On each side of a driverless truck a blue light bar shows people what it is doing. The lens covers the light's opening in the side cover and spreads its glow; 300 a year, the same part left and right if possible.

Measure from the cover's front corner, along its flat side. The corner's bend ends at 4. The opening is 14 wide, from 16.5 to 30.5, and 202 high. Behind it sits an LED strip, 12 × 200 × 4, 2 W, which has to be held by the lens, as the cover offers it no fixing.

The lens may stand at most 3 out of the cover. No screw heads should show, and people will brush against it with pallets and trolleys. Halls are dry, 5 to 40 °C.

A flat lens needs no mould, so it is laser-cut from 2 mm blue acrylic sheet. The sheet's own colour makes the light blue.

It lies on the outside of the cover and is held by acrylic foam tape on its rim, so no screws show. The LED strip is taped to its back and sits in the opening.

The lens starts 6 from the cover's corner, clear of the bend, and is 29 wide. That laps the opening by 10.5 in front and 4.5 behind. Measured to the points of its corners before rounding, it is 266 high at the front edge and 226 at the rear, with slanted ends, so at least 15 of tape land remains above and below the opening.

The outline is symmetrical about its middle height. Turned over, the same piece fits the other side.

All four corners are rounded to a radius of 3, which leaves the lens 260.6 high overall. Left sharp, the two at the front edge only 55°, they would stand 2 and the tape's thickness out of the cover, where they could scratch a hand, or catch on a trolley and chip.

The model, in build123d:

```python
"""Light lens. x runs aft from its front edge, which lies 6 from the cover's corner; y = 0 is its middle height."""

from math import acos, sin, tan
from build123d import *

SKIN = 2
LIGHT_W = 29
LIGHT_L = 266
LIGHT_RAKE = 20


def corner(before, point, after):
    """Start, middle and end of the corner at point (x, y, size): a radius, or a chamfer if the size is negative."""
    p, size = Vector(*point[:2]), point[2] if len(point) > 2 else 0
    if not size:
        return [p]
    a, b = (Vector(*before[:2]) - p).normalized(), (Vector(*after[:2]) - p).normalized()
    if size < 0:
        return [p - a * size, p - b * size]
    half = acos(a.dot(b)) / 2
    return [p + a * (size / tan(half)), p + (a + b).normalized() * (size / sin(half) - size), p + b * (size / tan(half))]


def outline(points, plane=Plane.XY):
    """A closed sketch through corners."""
    turns = [corner(points[k - 1], p, points[(k + 1) % len(points)]) for k, p in enumerate(points)]
    with BuildSketch(plane) as sketch:
        with BuildLine():
            for turn, following in zip(turns, turns[1:] + turns[:1]):
                if len(turn) > 1:
                    (ThreePointArc if len(turn) == 3 else Line)(*turn)
                if (following[0] - turn[-1]).length > 1e-6:
                    Line(turn[-1], following[0])
        make_face()
    return sketch.sketch


def both_sides(half, about=0):
    """A half outline and its mirror image across the sketch's y axis (about=0) or x axis (about=1)."""
    return half + [tuple(-v if k == about else v for k, v in enumerate(p)) for p in half[::-1]]


def prism(sketch, t, mode=Mode.ADD, way=(0, 0, 1)):
    return extrude(sketch, amount=t, dir=way, mode=mode)


with BuildPart() as lens:
    prism(outline(both_sides([(0, LIGHT_L / 2, 3), (LIGHT_W, LIGHT_L / 2 - LIGHT_RAKE, 3)], 1)), SKIN)

result = lens.part
```
